Behind the wrist of a therapy glove, one air hose splits into five. The splitter is enclosed in a two-part shell that hangs on its tubes; this is the upper part.

Datum: centre of the splitter, on the parting plane; y across the arm, x toward the elbow, z up.
- Splitter: a cylinder of 8 mm diameter along y, 69.4 mm long with its end plugs. The shell must keep it from shifting.
- Tubes, all on the parting plane, 7 mm across and swollen to 8.2 mm over the splitter's spigots: four toward the hand at y = ±10 and ±30, two toward the elbow at y = ±5.
- Lower part: the same outline. At x = 9.5, y = ±17 it has recesses of 4.6 mm diameter, 1 mm deep, and a 2.2 mm thread-forming screw comes up through each to z = 5.9.
- No air pressure on the shell; it sees knocks and hose tugs.
- Rests near bare skin: no sharp edges.
- 20,000 a year.

The splitter's length sets that of the shell: an oval of 74 × 38 mm, which leaves about 1 mm beyond each end plug inside a 1.2 mm wall. The cover is 8 mm high, with a 2.5 mm chamfer round the top so that no edge digs in there.

Two ribs at y = ±20 are cut to 8.1 mm and cradle the cylinder. Half-round notches of 8.2 mm let the 7 mm tubes out without gripping them, so a tug on a hose goes through the cylinder into the shell. Only the outer two touch: there the oval's end crosses the swollen part of the tube, 8.2 mm in 8.2 mm. This keeps the cylinder from sliding along y, which the ribs alone don't.

The notches' outer rims have a radius of 0.5 mm. Left plain, they would miss the need for no sharp edges, worst at y = ±34.1, where the curved wall runs out to an edge of about 32°. There the rounding takes 1.9 mm of the 2.5 mm over which the wall touches the swollen tube at the parting plane; the 0.6 mm left still lies against it. The lower part's rims need the same radius of 0.5 mm, which is asked of its designer.

Two bosses carry the screws. Each reaches 1 mm below the parting plane and drops into the lower part's recess, which lines the halves up before the screws go in. The 1.76 mm holes run up to z = 6.8, so each screw bites over 6.9 mm without bottoming.

Injection moulded ABS suits thread-forming screws. Every feature draws along z, so the mould needs no slides.

The model, in CadQuery:

```python
"""Manifold cover."""

import math

import cadquery as cq

ON_PANEL = {"index": (8, -28.5, 2.8), "middle": (-2.5, 0, 0.5), "ring": (-1, 28, -3), "little": (14, 48.5, -16.5)}  # only the order of the four fingers counts here, one tube for each
FINGERS = list(ON_PANEL)
PLAY = 0.1
DRAFT = 1
LEAD_IN = 0.3
SHELL_L, SHELL_W, SHELL_H, SHELL_WALL = 74, 38, 8, 1.2  # each half
SHELL_EDGE = 2.5
NOTCH_ROUND = 0.5  # on the outer rims of the tubes' notches, near the skin
PORT_PITCH, REAR_PITCH = 20, 10
GALLERY_D = 8
COMB_END = 12
SCREW_D = 2.2
SCREWS = [(9.5, -17), (9.5, 17)]
BOSS_D = 5
TUBE_D = 7
SWELL = 1.2
FRONT_PORTS = {name: (k - 1.5) * PORT_PITCH for k, name in enumerate(FINGERS)}
COMB_PORTS = [(-1, y) for y in FRONT_PORTS.values()] + [(1, side * REAR_PITCH / 2) for side in (-1, 1)]  # side in x, y


def shell_body(inset):
    return (
        cq.Workplane("XY")
        .slot2D(SHELL_L - 2 * inset, SHELL_W - 2 * inset, 90)
        .extrude(SHELL_H - inset, taper=2 * DRAFT)
        .faces(">Z")
        .edges()
        .chamfer(SHELL_EDGE - 0.6 * inset)
        .edges()
        .filter(lambda e: e.BoundingBox().zmin > 1)
        .fillet(1)
    )


def shell_half():
    """What cover and base have alike: the wall, the cradles for the gallery, the notches for the tubes."""
    body = shell_body(0)
    length = COMB_END + 6
    tube = (
        cq.Workplane(cq.Plane(origin=(-length / 2, 0, 0), xDir=(0, 0, -1), normal=(1, 0, 0)))
        .circle((TUBE_D + SWELL) / 2)
        .extrude(length)
    )
    for side, y in COMB_PORTS:
        body = body.cut(tube.translate((side * (COMB_END + 2), y, 0)))
    # the notches' outer rims are rounded while the body is still solid
    body = (
        body.edges()
        .filter(
            lambda e: e.BoundingBox().zmin < 1
            and e.positionAt(0.5).z > TUBE_D / 2
            and abs(e.positionAt(0.5).x) > COMB_END
        )
        .fillet(NOTCH_ROUND)
    )
    body = body.cut(shell_body(SHELL_WALL))

    height = SHELL_H - SHELL_WALL + 0.2
    spread = 2 * height * math.tan(math.radians(DRAFT * 0.6))
    cradle = (
        cq.Workplane("XY")
        .rect(GALLERY_D + 3, 1)
        .workplane(offset=height)
        .rect(GALLERY_D + 3 + spread, 1 + spread)
        .loft()
    )
    for y in (PORT_PITCH, -PORT_PITCH):
        body = body.union(cradle.translate((0, y, 0)))
    gallery = (
        cq.Workplane("XZ", origin=(0, PORT_PITCH + 2, 0))
        .circle(GALLERY_D / 2 + PLAY / 2)
        .extrude(2 * PORT_PITCH + 4)
    )
    return body.cut(gallery)


# the bosses go into the base's as pilots
bosses = (
    cq.Workplane("XY", origin=(0, 0, -1))
    .pushPoints(SCREWS)
    .circle(BOSS_D / 2 - 0.3)
    .extrude(SHELL_H - SHELL_WALL + 1.2, taper=-DRAFT * 0.6)
    .faces("<Z")
    .edges()
    .chamfer(LEAD_IN)
)
screw_holes = (
    cq.Workplane("XY", origin=(0, 0, -1))
    .pushPoints(SCREWS)
    .circle(0.4 * SCREW_D)
    .extrude(SHELL_H - 0.2)
)

result = shell_half().union(bosses).cut(screw_holes)
```
